An oil-filled thruster has a rolling diaphragm at its tail, with oil on one side and sea on the other. Design the cover that guides the diaphragm's spring-loaded plunger; six are needed a year.

Distances run outward from the thruster's end face, which is 96 mm across.
- The cover clamps the diaphragm's flange, 71 mm across and 1.5 thick, which lies in a seat 1.2 deep in the thruster's face. The diaphragm rolls in a 60 mm bore.
- Four M4 × 25 screws on a 41 mm radius; threads in the thruster 14.5 mm deep.
- At the fill mark, the plunger's 52 mm skirt ends at 23. It must be stopped after 12 mm of outward travel.
- Its 8 mm stem needs a guide. A 12 mm clip on the stem, at 70, must stop the plunger after 18 mm of inward travel.
- The spring is 26 mm across. It reaches from 8 to 42 at the mark, and pushes with about 33 N.
- The sea must get in and out freely, at up to 2,000 m.

Sea stands on both sides of this cover, so it carries little more than the spring's force, 33 N at the mark. Acetal does that, doesn't corrode, and lets the stem slide without grease. It is turned; scallops and vents follow on the mill.

The stops set the lengths. The 60 mm bore ends in a floor at 35 mm, where the skirt lands after 12 mm. A 28 mm recess goes on to 42 and seats the spring. The tip is at 52, which the clip meets after 18 mm, and its flat is 12 mm across, as wide as the clip. Between recess and tip, 10 mm of 8.5 mm bore guide the stem.

The outside is flush with the thruster and rounds off toward the tip. Scallops sink the screw heads to 14 mm from the face, so the 25 mm screws enter the thruster by 11. Four 4 mm vents through the floor let the sea follow the plunger.

The part in build123d (millimetres):

```python
"""Compensator dome. The thruster's end face is at z = -144, and outward is toward -z."""

import math
from build123d import *

BODY_R = 48
SUPPORT_END = -144
OIL_R = 30
DIAPHRAGM_Z = -148
SWELL = 12
DOME_L, DOME_ROUND, DOME_SCREW_R, DOME_SCREW_Z, DOME_VENT_R, DOME_VENT_D = 52, 42, 41, -158, 21, 4
PLUNGER_T = 4
PLUNGER_SKIRT = 19
SPRING_D = 26
SPRING_L = 34
CLEAR = {3: 3.4, 4: 4.5, 5: 5.5, 6: 6.6, 8: 9, 10: 11}
M4_POCKET = 8
EDGE = 0.5  # lead-in chamfer


def at(point, way):
    """A place whose z points along way."""
    return Plane(origin=point, z_dir=way).location


def polar(r, angle):
    return (r * math.cos(math.radians(angle)), r * math.sin(math.radians(angle)))


def ring_of(r, count, start=0):
    return [polar(r, start + 360 * k / count) for k in range(count)]


def dome_screw_places(z):
    return [at((x, y, z), (0, 0, -1)) for x, y in ring_of(DOME_SCREW_R, 4, 45)]


SPRING_Z = DIAPHRAGM_Z - PLUNGER_T - SPRING_L
DOME_TIP = SUPPORT_END - DOME_L
DOME_FLOOR = DIAPHRAGM_Z - PLUNGER_SKIRT - SWELL  # the plunger's stop
DOME_OUTSIDE = [(BODY_R - DOME_ROUND, DOME_TIP), (BODY_R, DOME_TIP + DOME_ROUND), (BODY_R, SUPPORT_END - EDGE), (BODY_R - EDGE, SUPPORT_END)]
DOME_INSIDE = [(4.25, DOME_TIP), (4.25, SPRING_Z), (SPRING_D / 2 + 1, SPRING_Z), (SPRING_D / 2 + 1, DOME_FLOOR), (OIL_R, DOME_FLOOR), (OIL_R, SUPPORT_END - 1), (OIL_R + 1, SUPPORT_END)]


def dome_scallops():
    with BuildSketch(mode=Mode.PRIVATE) as scallops:
        with PolarLocations(DOME_SCREW_R + M4_POCKET / 2, 4, 45):
            SlotCenterToCenter(M4_POCKET, M4_POCKET)
    return scallops.sketch


with BuildPart() as dome:
    with BuildSketch(Plane.XZ):
        with BuildLine():
            TangentArc(*DOME_OUTSIDE[:2], tangent=(1, 0))
            Polyline(*DOME_OUTSIDE[1:], *DOME_INSIDE[::-1], DOME_OUTSIDE[0])
        make_face()
    revolve(axis=Axis.Z)
    extrude(Pos(Z=DOME_SCREW_Z) * dome_scallops(), DOME_L, dir=(0, 0, -1), mode=Mode.SUBTRACT)
    with Locations(*dome_screw_places(DOME_SCREW_Z)):
        Hole(CLEAR[4] / 2, DOME_L)
    with Locations(*ring_of(DOME_VENT_R, 4)):
        Hole(DOME_VENT_D / 2, -DOME_TIP)

result = dome.part
```
